- Carries a pneumatic wheel on the axle of a combat robot.
- Axle: 20 mm diameter, 55 mm long from a shoulder, which is the datum. A 6 x 6 x 50 key stands 2.5 mm proud, from 2.5 to 52.5 mm. The axle's end has an M8 thread for a cap that must clamp the hub against the shoulder.
- Wheel: the disc is 4 mm thick, with a 40 mm pilot hole and four M8 bolt holes on a 70 mm circle. Its inner face sits 27 mm from the datum. The flat part of the disc is 92 mm across.
- A fixed housing of 60 mm diameter ends 2 mm inboard of the shoulder.
- Loads: 167 N m with the wheel jammed, and 3 kN upward at the wheel's middle on landing.
- The wheel must come off without moving the hub.
- Two a year, as light as is sensible.

The key sets the material. At 167 N m it pushes with 16.7 kN on 44 x 2.5 mm, or 152 MPa. 7075-T6 carries that with room to spare at about a third of steel's weight.

The hub is turned from bar. Pilot, flange face and bore are cut in one chucking, so the wheel runs true. The keyway is then broached right through.

The hub is 56 mm long on a 55 mm axle. That extra millimetre makes the cap press on the hub and not on the axle's end.

The flange is 88 mm across, just inside the flat of the disc. It is 12 mm thick and tapped right through, so each M8 bolt has a thread 1.5 diameters long. A jammed wheel puts 167 / 0.035 / 4 = 1.2 kN across each bolt. The four threads lie at 45 degrees to the keyway.

The 39.8 mm pilot continues to the outer end and guides the wheel on. Inboard, a 38 mm neck leaves 6.2 mm over the keyway.

CAD program (build123d, mm):

```python
"""Hub. The axle's shoulder, the datum, is at z = -45, and the outer end points to -z."""

from collections import namedtuple
from math import cos, radians, sin
from build123d import *

TRACK = 480
HALF_W = 178
WALL_T = 12
IN_W = HALF_W - WALL_T
AXLE_D = 20
Key = namedtuple("Key", "w h length shaft_depth hub_depth z")  # DIN 6885 A; z: its middle
HUB_KEY = Key(6, 6, 50, 3.5, 2.8, -72.5)
LEAD_IN = 0.5
WHEEL_Z = IN_W - TRACK / 2
RIM_T = 2
RIM_PCD, RIM_PILOT = 70, 40
HUB_FROM, HUB_TO, HUB_D, HUB_FLANGE_D, HUB_FLANGE_T = -45, -101, 38, 88, 12
HUB_FACE = WHEEL_Z + RIM_T
THREAD_PITCH = {3: 0.5, 4: 0.7, 5: 0.8, 6: 1, 8: 1.25, 10: 1.5}
TAP_DRILL = {3: 2.5, 4: 3.3, 5: 4.2, 6: 5, 8: 6.8, 10: 8.5}
DRILL_POINT = 0.3
REAM_STOCK = 0.2
REAM_RUN_OUT = 0.6
X, Y, Z = Vector(1, 0, 0), Vector(0, 1, 0), Vector(0, 0, 1)
Drilling = namedtuple("Drilling", "at along d depth through tap tap_depth sink ream")


def tapped(at, along, m, depth, through=False):
    return Drilling(Vector(at), Vector(along), TAP_DRILL[m], depth + (0 if through else 2.5 * THREAD_PITCH[m]), through, m, depth, 0, False)


def on(at, z=Z, x=None):
    """The place at a point whose z axis points along z."""
    z = Vector(z)
    return Location(Plane(Vector(at), x or (X if abs(z.X) < 1e-6 else Y), z))


def drill(holes):
    """Cuts the holes into the part that is being built."""
    for kind in dict.fromkeys(h[2:] for h in holes):
        d, depth, through, tap, tap_depth, sink, ream = kind
        r, mouth = (d - REAM_STOCK * ream) / 2, (tap or d) / 2
        outline = [(0, 0), (sink / 2, 0), (mouth, mouth - sink / 2)] if sink else [(0, 0), (mouth, 0)]
        if through:
            outline += [(mouth, -depth), (0, -depth)]
        else:
            sized, drilled = tap_depth or depth, depth + REAM_RUN_OUT * ream
            outline += ([(mouth, -sized), (r, -sized)] if tap or ream else []) + [(r, -drilled), (0, -drilled - DRILL_POINT * 2 * r)]
        tool = Solid.revolve(Face(Wire.make_polygon([(u, 0, v) for u, v in outline])), 360, Axis.Z)
        with Locations(*[on(h.at, -h.along) for h in holes if h[2:] == kind]):
            add(tool, mode=Mode.SUBTRACT)


def section(*points):
    """Half the section of a round piece, as (radius, z) points."""
    with BuildSketch(Plane.XZ) as half:
        Polygon(*points, align=None)
    return half.sketch


def ring_of(count, radius, start=0):
    return [(radius * cos(radians(start + 360 * k / count)), radius * sin(radians(start + 360 * k / count))) for k in range(count)]


def keyed_bore(d, key, low, high, keys=1):
    """Cuts a bore with lead-ins and its broached keyways, the first on +x."""
    r = d / 2
    revolve(section((0, low), (r + LEAD_IN, low), (r, low + LEAD_IN), (r, high - LEAD_IN), (r + LEAD_IN, high), (0, high)), mode=Mode.SUBTRACT)
    with Locations((0, 0, low)), PolarLocations(0, keys):
        Box(r + key.hub_depth, key.w, high - low, align=(Align.MIN, Align.CENTER, Align.MIN), mode=Mode.SUBTRACT)


def hub_holes():
    return [tapped((x, y, HUB_FACE), Z, 8, HUB_FLANGE_T, through=True) for x, y in ring_of(4, RIM_PCD / 2, 45)]


def hub_profile():
    pilot, flange, back = RIM_PILOT / 2 - 0.1, HUB_FLANGE_D / 2, HUB_FACE + HUB_FLANGE_T
    return [(pilot - 1, HUB_TO), (pilot, HUB_TO + 1), (pilot, HUB_FACE), (flange - 1, HUB_FACE), (flange, HUB_FACE + 1), (flange, back - 1), (flange - 1, back),
            (HUB_D / 2 + 3, back), (HUB_D / 2, back + 3), (HUB_D / 2, HUB_FROM - 1), (HUB_D / 2 - 1, HUB_FROM)]


with BuildPart() as hub:
    revolve(section((0, HUB_TO), *hub_profile(), (0, HUB_FROM)))
    keyed_bore(AXLE_D, HUB_KEY, HUB_TO, HUB_FROM)
    drill(hub_holes())

result = hub.part
```
